This shell covers a robot's front half and reports knocks (3.2 kg at 0.31 m/s). Origin: robot's axis on the floor, y forward.

- Moves back 4 mm on a flange, top z 78. Its slots at radius 156.3 are 7.6 long, 4.1 wide at 20°/160°, 6.0 at 66°/114°. The rear body starts at y -1.2.
- Clears sensors reaching radius 167.1, z 20-36.
- Trips optical switches at x ±92: slots open forwards at y 135.2, z 55.5-64.
- Springs push at (±16, 169.4, 56) and (±60.5, 160.3, 41).
- Window: 25 high, 1.8 thick, centred at z 58.5, 27° to 153° plus round ends; sensors look through at |x| under 11, 24-88 and 112-138.
- Carries a beacon receiver at (0, 153): 14.7 diameter, lens foot 18.9 at z 84.5.
- A strip closes the underside at z 19.8: eight 2.2 screws, radius 169.8, at 38°, 51°, 63°, 87° and mirrored.
- 300,000 yearly.

One piece must guide itself, take knocks and hold the optics, so I mould it in tough PC-ABS with a 2.8 mm wall, which thins to 2.4 mm over the last 30 mm at each end. The outside radius is 174.5 mm at the bottom. Inside, about 0.3 mm is left to the front sensors at full travel.

Four pegs hang from the crown into the flange's slots. The slots' ends give the 4 mm, and the wider middle slots let the shell swing for a knock on one side. The ends stop at y = 5, which leaves 6.2 mm to the rear body.

Two flags, 1.8 mm thick at the root, stand about 0.6 mm ahead of the switches and enter them by about 3.4 mm. Flat pads meet the coil springs.

The window lies in a recess that leaves about 1 mm of wall behind it, with ports only where sensors look out. A stepped ring seats the receiver and its lens. Eight bosses of 4.8 mm take the strip's screws. Slides form the recess and ports. The bosses end at z 27 and stand 4.3 mm in from the wall, so the core cannot draw down past them: the mould also needs a lifter over each of the eight, which moves 5 mm inwards.

The part in CadQuery (millimetres):

```python
"""Bumper."""

import math
import cadquery as cq

WALL = 2
DRAFT = 0.6
SMALL_PILOT = 1.75
SMALL_BOSS = 4.8
SIDES = (1, -1)  # right, left
TOP_Z, SKIN_Z, DECK_Z, TROUGH_Z, HEIGHT = 85.3, 83.3, 82, 78, 92.5
TURRET = (0, 153)
TURRET_R = 10
BUMPER_R = 174.5
BUMPER_WALL = 2.8
BUMPER_Z = 19.8
BUMPER_END = (167.3, 5)
END_ARC = (242.72, 39.995)  # from the arc's centre to the bumper's end, across and forwards
LIP_R, LIP_Z = 154.3, 78.2
WINDOW_Z, WINDOW_H, WINDOW_FROM, WINDOW_T = 58.5, 25, 27, 1.8
GUIDE_R, GUIDE_ANGLES, GUIDE_D = 156.3, (20, 66, 114, 160), 3.6
RETAINER_R, RETAINER_ANGLES, RETAINER_BOSS_Z = 169.8, (38, 51, 63, 87, 93, 117, 129, 142), 27
FLAG_X = 92
BUFFER_X = 16
BUFFER_Z = 56
BUFFER_PAD_Y = 169.4
FENCE_Z = 52


def polar(r, angle):
    return r * math.cos(math.radians(angle)), r * math.sin(math.radians(angle))


def boss(at, d, start, end):
    """An upright round boss, which narrows from start to end."""
    h = abs(end - start)
    r = d / 2
    cone = cq.Solid.makeCone(
        r, r - h * math.tan(math.radians(DRAFT)), h, cq.Vector(at[0], at[1], start), cq.Vector(0, 0, end - start)
    )
    return cq.Workplane(obj=cone)


def turned(profile, angle=360):
    """A closed profile (r, z) revolved about the upright axis."""
    return profile.revolve(angle, (0, 0, 0), (0, 1, 0))


def bumper_plan(inset):
    """Seen from above: the arc tapers in towards both ends."""
    x, y = BUMPER_END[0] - inset - END_ARC[0], BUMPER_END[1] + END_ARC[1]
    right, left = [boss((s * x, y), 2 * math.hypot(*END_ARC), BUMPER_Z, HEIGHT) for s in SIDES]
    return right.intersect(left)


def bumper_room():
    r = BUMPER_R - BUMPER_WALL
    room = turned(
        cq.Workplane("XZ")
        .moveTo(0, BUMPER_Z)
        .lineTo(r, BUMPER_Z)
        .lineTo(r - 0.95, 73.6)
        .threePointArc((164.2, 79.2), (LIP_R + 2.2, 82.8))
        .lineTo(LIP_R + 2.1, LIP_Z)
        .lineTo(0, LIP_Z)
        .close()
    )
    return room.intersect(bumper_plan(BUMPER_WALL - 0.4))


def bumper_r(z):
    return BUMPER_R - (z - BUMPER_Z) / 55


def window_body():
    """The band with round ends; its edges flare, so that it leaves the mould forwards."""
    floor, half, flare = bumper_r(WINDOW_Z) - WINDOW_T, WINDOW_H / 2, 0.15
    band = turned(
        cq.Workplane("XZ")
        .polyline([
            (floor - 1, WINDOW_Z - half),
            (floor + 4, WINDOW_Z - half - flare),
            (floor + 4, WINDOW_Z + half + flare),
            (floor - 1, WINDOW_Z + half),
        ])
        .close(),
        180 - 2 * WINDOW_FROM,
    ).rotate((0, 0, 0), (0, 0, 1), WINDOW_FROM)
    for a in (WINDOW_FROM, 180 - WINDOW_FROM):
        end = cq.Solid.makeCone(
            half - 0.1, half - 0.1 + flare, 5, cq.Vector(*polar(floor - 1.3, a), WINDOW_Z), cq.Vector(*polar(1, a), 0)
        )
        band = band.union(cq.Workplane(obj=end))
    core = turned(
        cq.Workplane("XZ")
        .polyline([(0, BUMPER_Z), (BUMPER_R - WINDOW_T, BUMPER_Z), (bumper_r(75) - WINDOW_T, 75), (0, 75)])
        .close()
    )
    return band.cut(core)


def ribs(x, width, y0, y1, end):
    """A pair of upright ribs, which hang from the deck's level down to end."""
    return (
        cq.Workplane("XY", origin=(0, 0, DECK_Z))
        .pushPoints([(s * x, (y0 + y1) / 2) for s in SIDES])
        .rect(width, y1 - y0)
        .extrude(end - DECK_Z, taper=DRAFT)
    )


def make_bumper():
    bumper = turned(
        cq.Workplane("XZ")
        .moveTo(LIP_R + 0.1, LIP_Z)
        .lineTo(LIP_R, TOP_Z - 0.6)
        .lineTo(LIP_R + 0.7, TOP_Z + 0.2)
        .lineTo(LIP_R + 2, TOP_Z + 0.2)
        .threePointArc((165.6, 81.7), (bumper_r(75), 75))
        .lineTo(BUMPER_R, BUMPER_Z)
        .lineTo(LIP_R + 5, BUMPER_Z)
        .lineTo(LIP_R + 5, LIP_Z)
        .close()
    )
    front = (
        cq.Workplane("XY", origin=(0, BUMPER_END[1] + 100, BUMPER_Z))
        .rect(400, 200)
        .extrude(HEIGHT - BUMPER_Z, taper=DRAFT)
    )
    bumper = bumper.intersect(front).intersect(bumper_plan(0)).cut(bumper_room())

    # the lip's corners are bevelled
    bevel = (
        cq.Workplane("XY", origin=(0, 0, LIP_Z - 1))
        .polyline([
            (LIP_R + 5, BUMPER_END[1]),
            (LIP_R - 2, BUMPER_END[1] + 7),
            (LIP_R - 2, 0),
            (LIP_R + 5, 0),
        ])
        .close()
        .extrude(HEIGHT - LIP_Z + 1, taper=-DRAFT)
    )
    bumper = bumper.cut(bevel).cut(bevel.mirror("YZ"))

    # pads for the buffer springs and flags for the switches
    inside = turned(
        cq.Workplane("XZ")
        .polyline([
            (LIP_R + 5, BUMPER_Z),
            (BUMPER_R - 2, BUMPER_Z),
            (bumper_r(74) - 2, 74.5),
            (164.8, 80.2),
            (LIP_R + 5, SKIN_Z),
        ])
        .close()
    )
    for pair in (
        ribs(BUFFER_X, 6.8, BUFFER_PAD_Y - 0.25, BUMPER_R, BUFFER_Z - 4),
        ribs(BUFFER_X, 1.8, BUFFER_PAD_Y - 3, BUMPER_R, BUFFER_Z + 3.3),
        ribs(FLAG_X, 1.8, 135.6, 150, FENCE_Z + 4),
    ):
        bumper = bumper.union(pair.intersect(inside))
    bumper = bumper.cut(window_body())

    # ports for the infrared sensors behind the window
    for x0, x1 in ((-11, 11), (24, 88), (-88, -24), (112, 138), (-138, -112)):
        port = (
            cq.Workplane("XY")
            .box(x1 - x0, BUMPER_R + 1 - 98, 14)
            .edges("|Y")
            .fillet(2)
            .translate(((x0 + x1) / 2, (BUMPER_R + 1 + 98) / 2, WINDOW_Z + 1))
        )
        bumper = bumper.cut(port)

    # the turret's seat
    bumper = bumper.union(boss(TURRET, 2 * (TURRET_R + 1.3), LIP_Z + 4.8, TOP_Z + 0.6))
    bumper = bumper.cut(cq.Workplane("XY", origin=(*TURRET, TOP_Z - 0.8)).circle(TURRET_R - 0.5).extrude(1.8))
    bumper = bumper.cut(
        cq.Workplane("XY", origin=(*TURRET, LIP_Z - 1)).circle(TURRET_R - 2.5).extrude(TOP_Z - LIP_Z + 1)
    )

    # guide pegs and the retainer's bosses
    for a in GUIDE_ANGLES:
        bumper = bumper.union(boss(polar(GUIDE_R, a), GUIDE_D + 0.1, SKIN_Z, TROUGH_Z - WALL - 1))
    spots = [polar(RETAINER_R, a) for a in RETAINER_ANGLES]
    for spot in spots:
        bumper = bumper.union(boss(spot, SMALL_BOSS, BUMPER_Z, RETAINER_BOSS_Z))
    # cored holes for thread-forming screws
    for spot in spots:
        bumper = bumper.cut(boss(spot, SMALL_PILOT + 0.06, BUMPER_Z, RETAINER_BOSS_Z - 1.2))
    return bumper


result = make_bumper()
```
